At the end of a drone's arm, this lower shell and an upper one clamp a 40 mm carbon tube and enclose a motor's speed controller. From the point where the motor's axis crosses the tube's, x outward: the tube ends at x = −50; the shells stand 1.6 mm apart and share a rim from x = −56 to 65, 88 mm wide; M4 screws join them at x = −84 and −65, 27 mm to each side, and at x = 54; the potted controller, 72 × 36 × 18 mm, lies centred along x, with M3 ears at x = ±41, 7 mm above its base; and a 19.05 mm spray tube hangs on the motor's axis, held by an M4 cross screw 9 mm below its top. The tube's end presses down on this shell with about 0.4 kN at full thrust, pesticide mist gets in and must get out, and 4,000 are needed a year.

A thin shell with a neck, bosses and a socket, 4,000 times a year, suits die casting in A380, with powder paint against the spray.

The wall is 2 mm with 3° of draft. The shell reaches 23 mm below the tube's axis, so 21 mm is left inside for the 18 mm controller. Two 7 mm bosses meet its ears.

The neck runs from x = −92 to the inside of the shell's rear wall at x = −54 and holds 38 mm of tube; the tube's last 4 mm stand free inside. It is a 2.5 mm band, and ribs tie the screw lugs to it, so the screws pull the band round the tube instead of bending the lugs.

The spray tube's socket is 18 mm deep and bored to 19.2 mm after casting, because the cored hole has to taper. Six fins brace it on the shell's floor. That floor stays closed above the tube, so the tube stops against it.

The shell isn't meant to be watertight: two 3 mm holes, 34.5 mm to each side, drain it.

The part in FreeCAD (millimetres):

```python
"""Lower mount, built upside down: the origin lies where the motor's axis crosses the tube's, X points outward and Z down."""

import math
import FreeCAD as App
import Part
from FreeCAD import Vector

SIDES = (1, -1)
CLEAR = {3: 3.4, 4: 4.5, 5: 5.5}
TUBE_D = 40
MOUNT_PLAN, MOUNT_CORNER = [(65, 19), (28, 44), (-28, 44), (-56, 29)], 18
MOUNT_H, MOUNT_WALL, MOUNT_DRAFT, MOUNT_EDGE = 23, 2, 3, 4
NECK_X, NECK_SLIT, NECK_WALL, LUG_XS, LUG_Y, LUG_D, LUG_H, LUG_RIB = -92, 1.6, 2.5, (-84, -65), 27, 9, 13, 5  # the neck screws get 1.8 N m
POST_X = 54
PHASE_Y = 34.5
DROP_SOCKET_D, DROP_SOCKET_H, DROP_SOCKET_BORE, DROP_SCREW_AT, FIN_R, FINS = 25, 18, 19.2, 9, 21, 6
ESC_EAR_X = 41
ESC_BOSS_H = 7


def both_sides(points):
    """A closed outline from its +Y half."""
    return [(x, -y) for x, y in reversed(points)] + list(points)


def neighbours(points):
    """Each point of a closed outline between the one before and the one after."""
    return zip(points[-1:] + points[:-1], points, points[1:] + points[:1])


def corner_centres(points, radius):
    """The centres of a convex polygon's rounded corners."""
    centres = []
    for a, b, c in neighbours([Vector(x, y, 0) for x, y in points]):
        u, v = (a - b).normalize(), (c - b).normalize()
        centres.append(b + (u + v) * (radius / u.cross(v).Length))
    return centres


def outline(centres, radius, z):
    """A closed wire of arcs about the centres, anticlockwise, and the lines between them."""
    arcs = []
    for a, b, c in neighbours(centres):
        start = math.atan2(b.y - a.y, b.x - a.x) - math.pi / 2
        end = math.atan2(c.y - b.y, c.x - b.x) - math.pi / 2
        turn = (end - start) % (2 * math.pi)
        angles = [start, start + turn / 2, start + turn]
        arcs.append([b + Vector(radius * math.cos(t), radius * math.sin(t), z) for t in angles])
    edges = []
    for arc, following in zip(arcs, arcs[1:] + arcs[:1]):
        edges += [Part.Arc(*arc).toShape(), Part.LineSegment(arc[2], following[0]).toShape()]
    return Part.Wire(edges)


def drafted(centres, radius, z, height, taper):
    """A round-cornered block that narrows upwards."""
    top_radius = radius - height * math.tan(math.radians(taper))
    return Part.makeLoft([outline(centres, radius, z), outline(centres, top_radius, z + height)], True, True)


def rod(start, way, d, length, end_d=None):
    """A cylinder or cone from a point along a direction."""
    if end_d is not None:
        return Part.makeCone(d / 2, end_d / 2, length, Vector(start), way)
    return Part.makeCylinder(d / 2, length, Vector(start), way)


def hole(at, along, d, depth):
    """A cutter that starts 1 mm outside the surface."""
    return rod(Vector(at) - along, along, d, depth + 1)


UP, DOWN, INWARD = Vector(0, 0, 1), Vector(0, 0, -1), Vector(-1, 0, 0)
MOUNT_SCREWS = [(x, side * LUG_Y) for x in LUG_XS for side in SIDES]
MOUNT_ROOM = MOUNT_H - MOUNT_WALL
# threads stand at their major diameter
LOWER_MOUNT_HOLES = ([hole((x, y, LUG_H), DOWN, CLEAR[4], LUG_H + 2) for x, y in MOUNT_SCREWS] + [hole((POST_X, 0, MOUNT_H), DOWN, CLEAR[4], MOUNT_H + 2)]
                     + [hole((side * ESC_EAR_X, 0, MOUNT_ROOM - ESC_BOSS_H), UP, 3, ESC_BOSS_H + MOUNT_WALL + 2) for side in SIDES]
                     + [hole((DROP_SOCKET_D / 2 + 0.4, 0, MOUNT_H + DROP_SCREW_AT), INWARD, CLEAR[4], 7)]
                     + [hole((0, side * PHASE_Y, MOUNT_H), DOWN, 3, MOUNT_WALL + 2) for side in SIDES])  # the last two drain it


def mount_body(wall=0):
    """A shell's outside, or with a wall the room inside it."""
    height = MOUNT_H - wall
    centres = corner_centres(both_sides(MOUNT_PLAN), MOUNT_CORNER)
    body = drafted(centres, MOUNT_CORNER - wall, 0, height, MOUNT_DRAFT)
    return body.makeFillet(MOUNT_EDGE - wall, [e for e in body.Edges if e.CenterOfMass.z > height - 0.01])


def mount_shell():
    rear = MOUNT_PLAN[-1][0]
    floor = NECK_SLIT / 2

    # the neck that clamps the tube
    neck_d = TUBE_D + 2 * NECK_WALL
    neck = rod((rear + 8, 0, 0), INWARD, neck_d, rear + 8 - (NECK_X + 1))
    web = [(LUG_XS[0] - 6, LUG_Y + 5.5), (LUG_XS[1] + 6, LUG_Y + 5.5), (rear + 6, LUG_Y)]
    pieces = [rod((NECK_X + 1, 0, 0), INWARD, neck_d, 1, TUBE_D),
              drafted(corner_centres(both_sides(web[::-1]), 4), 4, floor, 3, MOUNT_DRAFT)]
    pieces += [rod((x, y, floor), UP, LUG_D + 1, LUG_H - floor, LUG_D) for x, y in MOUNT_SCREWS]
    for x in LUG_XS:  # ribs tie the lugs to the neck, which then works as a band in tension
        pieces.append(drafted([Vector(x, -LUG_Y, 0), Vector(x, LUG_Y, 0)], (LUG_RIB + 1) / 2, floor, LUG_H - floor, 2))
    neck = neck.fuse(pieces).removeSplitter()

    shell = neck.fuse(mount_body()).removeSplitter()
    shell = shell.cut(mount_body(MOUNT_WALL))
    shell = shell.cut(rod((rear + 10, 0, 0), INWARD, TUBE_D, rear + 10 - 2 * NECK_X))
    shell = shell.fuse(rod((POST_X, 0, 0), UP, LUG_D - 1, MOUNT_ROOM, LUG_D + 1))
    below = Part.makeBox(200, 120, 50, Vector(NECK_X - 10, -60, floor - 50))
    return shell.cut(below).removeSplitter()


def lower_mount_casting():
    pieces = [rod((side * ESC_EAR_X, 0, MOUNT_ROOM), DOWN, 7.4, ESC_BOSS_H, 6.6) for side in SIDES]
    pieces.append(rod((0, 0, MOUNT_H), UP, DROP_SOCKET_D + 1, DROP_SOCKET_H, DROP_SOCKET_D))
    for angle in range(0, 180, 360 // FINS):
        turn = math.radians(angle + 30)
        end = Vector(math.cos(turn), math.sin(turn), 0) * (FIN_R - 1.4)
        pieces.append(drafted([end * -1, end], 1.4, MOUNT_H, DROP_SOCKET_H - 5, 2))
    return mount_shell().fuse(pieces).removeSplitter()


mount = lower_mount_casting()
mount = mount.cut(rod((0, 0, MOUNT_H), UP, DROP_SOCKET_BORE, DROP_SOCKET_H))
mount = mount.cut(LOWER_MOUNT_HOLES)

result = mount.removeSplitter()
Part.show(result)
```
